In a robot's hip and knee drives, three planet gears turn on pins in an output flange. This piece lies between gears and flange, turns with the flange, and keeps the output bearing's inner ring on it.

Measured from the axis and the ring's rear face:
- Inner ring: 90 mm bore, 95.3 mm outside; the fixed outer ring starts just beyond. The flange's back lies 0.15 mm below the ring's face.
- Pins: three on a 63 mm circle, with 10 mm studs pressed into the flange and 12 mm shoulders above.
- Flange threads: six M4 on an 80 mm circle, 14 degrees either side of the middle between two pins.
- Planets: 47 mm over their tips, up to 344 rpm, rubbing on this piece.
- Sun gear: 20 mm over its tips, starting 2.5 mm behind the ring's face. A 10 mm tube passes through the centre.
- Greased; 400 a year.

The piece has to be a hard thrust face and a spring at once. Hardened spring steel strip gives both, and a laser cuts it without any later heat treatment that could warp it.

At 2 mm thick it leaves 0.5 mm to the sun gear. The 95 mm outside covers 2.5 mm of the bearing ring all round and stays inside the ring's own edge, so it can't touch the fixed outer ring. The screws stand 5 mm inside the ring's bore. As they pull the plate toward the flange across the 0.15 mm gap, its rim bends and presses on the ring.

The stud holes are 10.3 mm: loose enough that the flange alone places the pins, and small enough for the 12 mm shoulders to clamp the plate. The 24 mm centre hole clears the tube and the sun's tips. The screw heads fit between the planets with about 2 mm to spare.

The part in FreeCAD (millimetres):

```python
"""Carrier plate. Cut from hardened strip: the planets' thrust face, which also keeps the output bearing's inner ring."""

import math
import FreeCAD as App
import Part
from FreeCAD import Vector

CLEARANCE = {2: 2.4, 2.5: 2.9, 3: 3.4, 4: 4.5, 5: 5.5, 6: 6.6}
GEAR_MODULE = 1
SUN_TEETH = 18
PLANET_TEETH = 45
PLANETS = 3
PLANET_R = GEAR_MODULE * (SUN_TEETH + PLANET_TEETH) / 2
PLANET_START = 30
PLANET_STUD = 10
CARRIER_D = 95
CARRIER_T = 2


def polar(r, angle):
    return Vector(r * math.cos(math.radians(angle)), r * math.sin(math.radians(angle)), 0)


def drill(shape, places, d, depth):
    return shape.cut([Part.makeCylinder(d / 2, depth, p) for p in places])


def planet_ring():
    return [polar(PLANET_R, PLANET_START + 360 * k / PLANETS) for k in range(PLANETS)]


def carrier_screws():
    """A pair between each two planets, close to the bearing."""
    return [polar(40, PLANET_START + 360 * (k + 0.5) / PLANETS + a) for k in range(PLANETS) for a in (-14, 14)]


plate = Part.makeCylinder(CARRIER_D / 2, CARRIER_T)
plate = plate.cut(Part.makeCylinder(12, CARRIER_T))
plate = drill(plate, planet_ring(), PLANET_STUD + 0.3, CARRIER_T)
plate = drill(plate, carrier_screws(), CLEARANCE[4], CARRIER_T)

result = plate
Part.show(result)
```
